Where the crane's boom ends, its four oil hoses and one cable hand over to those of the felling head. We need the bracket that carries these joints, 150 a year.

It stands out from the 100 mm wide face of the boom's box section, whose corners have a 12 mm radius. Each oil joint is a G1/2 bulkhead coupling. Its 34 mm stud passes through the bracket, takes a 7 mm thick locknut, and must leave 14 mm of thread for the crane's hose. All nuts are 27 mm across flats and need room for a spanner. The cable's socket has an M16 × 1.5 thread, 10 mm long.

The hoses swing with the head and catch on branches: reckon with a 2 kN tug, square to the bracket, at the outermost coupling.

The studs limit the thickness: 34 mm less 7 mm of nut and 14 mm of thread leaves 13 mm. I take 12 mm S355, laser-cut flat and welded to the box by its 88 mm wide end.

The four 22 mm holes stand in two rows, 44 mm apart outwards and 48 mm across. The nuts measure 31 mm over their corners, so nearly 13 mm stays free between them for a spanner.

The outer pair is 80 mm from the box. A 2 kN tug there bends the root with 160 Nm, which gives 76 MPa. Between the inner holes less steel is left, and it is 83 MPa.

The cable's socket sits alone at the rounded tip, away from the spanners. Its thread is cut straight into the plate, which is deeper than the 10 mm it needs, so it takes no nut.

The model, in build123d:

```python
"""Hose bracket. x counts outwards from the middle of the box, which measures 140 mm that way, so the welded end lies at x = 70."""

from collections import namedtuple
from functools import cache
from math import acos, atan2, cos, degrees, dist, radians, sin
from build123d import *

def polar(radius, angle, about=(0, 0)):
    return about[0] + radius * cos(radians(angle)), about[1] + radius * sin(radians(angle))


def heading(a, b):
    return degrees(atan2(b[1] - a[1], b[0] - a[0]))


def both(half):
    """A whole outline from its near half."""
    return [*half, *[(p[0], -p[1], *p[2:]) for p in half[::-1] if p[1]]]


Thread = namedtuple("Thread", "d pitch")
G12 = Thread(20.96, 1.814)
BOOM_W = 140
BOOM_T = 12
COUPLERS = [(x, y) for y in (-24, 24) for x in (106, 150)]
PANEL_THREAD = Thread(16, 1.5)
BOOM_SOCKET = (182, 0)


def outline(rounds):
    """A face inside straight lines that touch each corner or round in turn."""
    rounds = [(p[:2], p[2] if len(p) > 2 else 0) for p in rounds]
    sides = [heading(a, b) - degrees(acos((ra - rb) / dist(a, b))) for (a, ra), (b, rb) in zip(rounds, rounds[1:] + rounds[:1])]
    with BuildSketch() as sketch:
        with BuildLine():
            for i, (centre, r) in enumerate(rounds):
                following, next_r = rounds[(i + 1) % len(rounds)]
                sweep = (sides[i] - sides[i - 1]) % 360 - 360 * (r < 0)
                if r:
                    ThreePointArc(*[polar(r, sides[i - 1] + sweep * part, centre) for part in (0, 0.5, 1)])
                Line(polar(r, sides[i], centre), polar(next_r, sides[i], following))
        make_face()
    return sketch.sketch


def cut_holes(holes):
    for centre, d in holes:
        with Locations(centre):
            Circle(d / 2, mode=Mode.SUBTRACT)


def plate(rounds, t, holes=(), windows=()):
    with BuildPart() as part:
        with BuildSketch():
            add(outline(rounds))
            cut_holes(holes)
            for window in windows:
                add(outline(window), mode=Mode.SUBTRACT)
        extrude(amount=t)
    return part.part


def bulkhead_hole(thread):
    return round(thread.d) + 1


@cache
def make_hose_bracket():
    holes = [*[(at, bulkhead_hole(G12)) for at in COUPLERS], (BOOM_SOCKET, PANEL_THREAD.d)]
    return plate(both([(BOOM_W / 2, -44), (156, -30, 14), (*BOOM_SOCKET, 16)]), BOOM_T, holes)


result = make_hose_bracket()
```
